Please design the cover over a sweeping roller, which also ties its deck together. Datum: the middle of the roller's axis; x along it, y rearward, z up.

The roller is 76 mm across. End cheeks stand at x ±212. Two 16 mm guide posts, tapped M6, stand on the cover at x ±95, y 0, with their feet at z 44. At the same height it carries a suction tube, 35 mm bore, at x −46, y 34, and two lifting lugs, 32 mm wide, at x 0, y ±13. The lugs hold the whole deck; allow 100 N with bumps.

Behind the roller a litter tray reaches y 82.5, over a pan that ends at y 83 with its underside at z −30. A rubber lip hangs at y −44, from z 2 to −28. The working floor is at z −38, and litter 20 mm high must get in at the front. Keep within y −49 and 89. Wet air, detergent. 1,000 a year.

The cover is a channel of 2 mm stainless 304, laser cut and bent twice. It stays bare, so wet litter has no coating to scrape off. It is 424 mm long to meet both cheeks, and is welded to them.

The front wall stands 4 mm off the bristles and ends at z −14. That leaves 24 mm over the floor for litter, and 16 mm of wall to bond the lip to. The rear wall stands back at y 83 to 85 to clear the tray by 0.5 mm, and runs down to z −30 to meet the pan.

The lugs load the flat top between the walls. The rear wall takes 34 N at 70 mm, or 2.4 N m. If only the 32 mm strip under the lugs carried it, the stress would be 2,400 / 21.3 = 113 MPa, about half the proof stress of 304.

Two 6.6 mm holes take the posts' screws from below, and a 35 mm hole opens into the suction tube.

CAD program (FreeCAD, mm):

```python
"""Sweep hood."""

import FreeCAD as App
import Part
from FreeCAD import Vector

SIDES = (1, -1)  # left, right
CLEAR = {3: 3.4, 4: 4.5, 5: 5.5, 6: 6.6, 8: 9}  # clearance holes; a hole of a thread's own size is tapped
THIN = 2
HOOD_X = 212
HOOD_R = 44
SWEEP_FRONT_HEM, SWEEP_BACK, SWEEP_FOOT = -14, 85, -30  # the sweep hood reaches back over its tray
POST_X = 95
DUST_PIPE_D = 38
DUST_PORT = (-46, 34)


def strip(line, other, t):
    """The sheet that is bent along a line, with an inner radius of one thickness."""
    points = [Vector(-HOOD_X, y, z) for y, z in line + other[::-1]]
    sheet = Part.Face(Part.makePolygon(points + points[:1])).extrude(Vector(2 * HOOD_X, 0, 0))
    for corners, radius in ((line[1:-1], 2 * t), (other[1:-1], t)):
        places = [Vector(0, y, z) for y, z in corners]
        bends = [e for e in sheet.Edges if any(e.CenterOfMass.distanceToPoint(p) < 0.001 for p in places)]
        sheet = sheet.makeFillet(radius, bends)
    return sheet


def bore(piece, z, d, places, length=20):
    """Holes across a plane, in the piece that is being built."""
    for x, y in places:
        piece = piece.cut(Part.makeCylinder(d / 2, length, Vector(x, y, z - length / 2)))
    return piece


def hood(front_hem, back, back_hem):
    outside = [(back, back_hem), (back, HOOD_R), (-HOOD_R, HOOD_R), (-HOOD_R, front_hem)]
    inner = HOOD_R - THIN
    inside = [(back - THIN, back_hem), (back - THIN, inner), (-inner, inner), (-inner, front_hem)]
    piece = strip(outside, inside, THIN)
    return bore(piece, HOOD_R, CLEAR[6], [(s * POST_X, 0) for s in SIDES])


piece = hood(SWEEP_FRONT_HEM, SWEEP_BACK, SWEEP_FOOT)
piece = bore(piece, HOOD_R, DUST_PIPE_D - 3, [DUST_PORT])

result = piece
Part.show(result)
```
